In a servo's gearbox this gear takes the motor's drive, slows it about 8.4 times and passes it on at a further 3.4 : 1, turning at 2,785 rpm with up to 0.17 N m. It spins in grease on a fixed 2.98 mm pin and rests on an aluminium plate, the datum for heights: the motor's 9-tooth pinion (module 0.2, 20 degrees) is 8.5 mm away with teeth up to 1.6 mm, the 47-tooth driven wheel (module 0.3, 20 degrees) is 9.2 mm away from 1.5 to 3.3 mm, and another gear rests on top at 3.6 mm. On the motor side it must pass through a slot of 8 mm radius and 1.5 mm height; the yearly need is 30,000.

The ratios and centre distances lead to a 76-tooth wheel and a 14-tooth pinion. The driven wheel runs 0.3 mm above the 76-tooth one, so there is no room for a hob to run out between the two sets of teeth. A separate pinion would have only 1 mm of wheel to be pressed into. Metal injection moulding forms both in one piece, which is then case-hardened and ground in the bore.

The wheel is 15.4 mm across and 1 mm thick, leaving 0.3 mm to the slot's radius. A boss 5 mm across and 0.2 mm high keeps its face off the plate. The pinion rises to 3.6 mm, where it carries the gear above.

The bore is 3.00 mm for 0.02 mm of play. It leaves a rim of only 0.45 mm under the pinion's teeth. I accept that because this gear carries a small torque. The wheel's teeth are thinned by 0.03 mm to allow for moulding scatter.

The part in build123d (millimetres):

```python
"""First gear; z = 0 is the wheel's underside, 0.2 mm above the plate.

DECK_TOP is the plate; it and the heights ending in _Z count from a level 2.9 mm above the plate.
"""

import math
from collections import namedtuple
from build123d import *

Gear = namedtuple("Gear", "module teeth shift addendum angle backlash", defaults=(1, 20, 0.015))
MOTOR_PINION, FIRST_WHEEL = Gear(0.2, 9, 0.5, 0.85), Gear(0.2, 76, -0.5, backlash=0.03)
FIRST_PINION, SECOND_WHEEL = Gear(0.3, 14, 0.75, 0.8), Gear(0.3, 47, -0.58)  # shifted to span the third mesh's centres
SECOND_PINION, THIRD_WHEEL = Gear(0.4, 9, 0.35, 0.9, 25), Gear(0.4, 37, -0.35, angle=25)
THIRD_PINION, OUTPUT_WHEEL = Gear(0.5, 12, 0.45, 0.85, 25), Gear(0.5, 33, -0.45, angle=25, backlash=0.025)
MESHES = [(MOTOR_PINION, FIRST_WHEEL), (FIRST_PINION, SECOND_WHEEL), (SECOND_PINION, THIRD_WHEEL), (THIRD_PINION, OUTPUT_WHEEL)]
CENTRES = [pinion.module * (pinion.teeth + wheel.teeth) / 2 for pinion, wheel in MESHES]
OUTPUT_Y = 10
CENTRE_Y = OUTPUT_Y - CENTRES[3]
ROOT_ROUND = 0.2  # the depth of the arc at the root, times the module
DECK_TOP, THRUST_BOSS_D, THRUST_BOSS_H, GEAR_GAP = -2.9, 5, 0.2, 0.3
FIRST_FACE = 1
SECOND_FACE = 1.8
FIRST_Z = DECK_TOP + THRUST_BOSS_H
SECOND_WHEEL_Z = FIRST_Z + FIRST_FACE + GEAR_GAP
THIRD_Z = SECOND_WHEEL_Z + SECOND_FACE + GEAR_GAP  # it stands on the first gear's pinion
Axle = namedtuple("Axle", "y bore bush_d bush_l")
CENTRE_AXLE = Axle(CENTRE_Y, 3, 7.5, 2.2)
SMALL_CHAMFER = 0.15
ON_Z = (Align.CENTER, Align.CENTER, Align.MIN)
UNDER_Z = (Align.CENTER, Align.CENTER, Align.MAX)


def polar(radius, angle):
    return radius * math.cos(angle), radius * math.sin(angle)


def tip_r(gear):
    return gear.module * (gear.teeth / 2 + gear.addendum + gear.shift)


def root_r(gear):
    return gear.module * (gear.teeth / 2 - 1.25 + gear.shift)


def half_tooth(gear, radius):
    """Half the angle that an involute tooth spans at this radius."""
    pressure, pitch_r = math.radians(gear.angle), gear.module * gear.teeth / 2
    thickness = gear.module * (math.pi / 2 + 2 * gear.shift * math.tan(pressure)) - gear.backlash
    roll = math.acos(min(1, pitch_r * math.cos(pressure) / radius))
    return thickness / (2 * pitch_r) + math.tan(pressure) - pressure - math.tan(roll) + roll


def toothed(gear, inner=None, outer=None):
    """A gear's outline with a tooth on +x and round roots, or what lies of it between two radii.

    Inside the base circle the flanks are radial.
    """
    floor, outer = inner or root_r(gear), outer or tip_r(gear)
    foot_r = inner or floor + ROOT_ROUND * gear.module
    start = max(foot_r, gear.module * gear.teeth / 2 * math.cos(math.radians(gear.angle)))
    radii = [start + (outer - start) * (k / 4) ** 1.5 for k in range(5)]
    rising, falling = ([polar(r, side * half_tooth(gear, r)) for r in radii] for side in (-1, 1))
    foot, pitch = half_tooth(gear, foot_r), 2 * math.pi / gear.teeth
    with BuildLine() as tooth:
        Spline(*rising)
        RadiusArc(rising[-1], falling[-1], -outer)
        Spline(*falling[::-1])
        if start > foot_r:
            Line(polar(foot_r, -foot), rising[0])
            Line(falling[0], polar(foot_r, foot))
        ThreePointArc(polar(foot_r, foot), polar(floor, pitch / 2), polar(foot_r, pitch - foot))
    with BuildSketch() as outline:
        make_face([edge.rotate(Axis.Z, k * 360 / gear.teeth) for k in range(gear.teeth) for edge in tooth.edges()])
    return outline.sketch


def running_bore(bottom, top, stock=0):
    """The hole for the centre pin, chamfered at both ends, with stock on its diameter."""
    radius, mouth = (CENTRE_AXLE.bore - stock) / 2, CENTRE_AXLE.bore / 2 + SMALL_CHAMFER
    with BuildPart() as bore:
        with Locations((0, 0, bottom)):
            Cylinder(radius, top - bottom, align=ON_Z)
            Cone(mouth, radius, mouth - radius, align=ON_Z)
        with Locations((0, 0, top)):
            Cone(radius, mouth, mouth - radius, align=UNDER_Z)
    return bore.part


stock = 0

with BuildPart() as gear:
    extrude(toothed(FIRST_WHEEL), amount=FIRST_FACE)
    extrude(toothed(FIRST_PINION), amount=THIRD_Z - FIRST_Z)
    Cylinder(THRUST_BOSS_D / 2, THRUST_BOSS_H, align=UNDER_Z)
    add(running_bore(-THRUST_BOSS_H, THIRD_Z - FIRST_Z, stock), mode=Mode.SUBTRACT)

result = gear.part
```
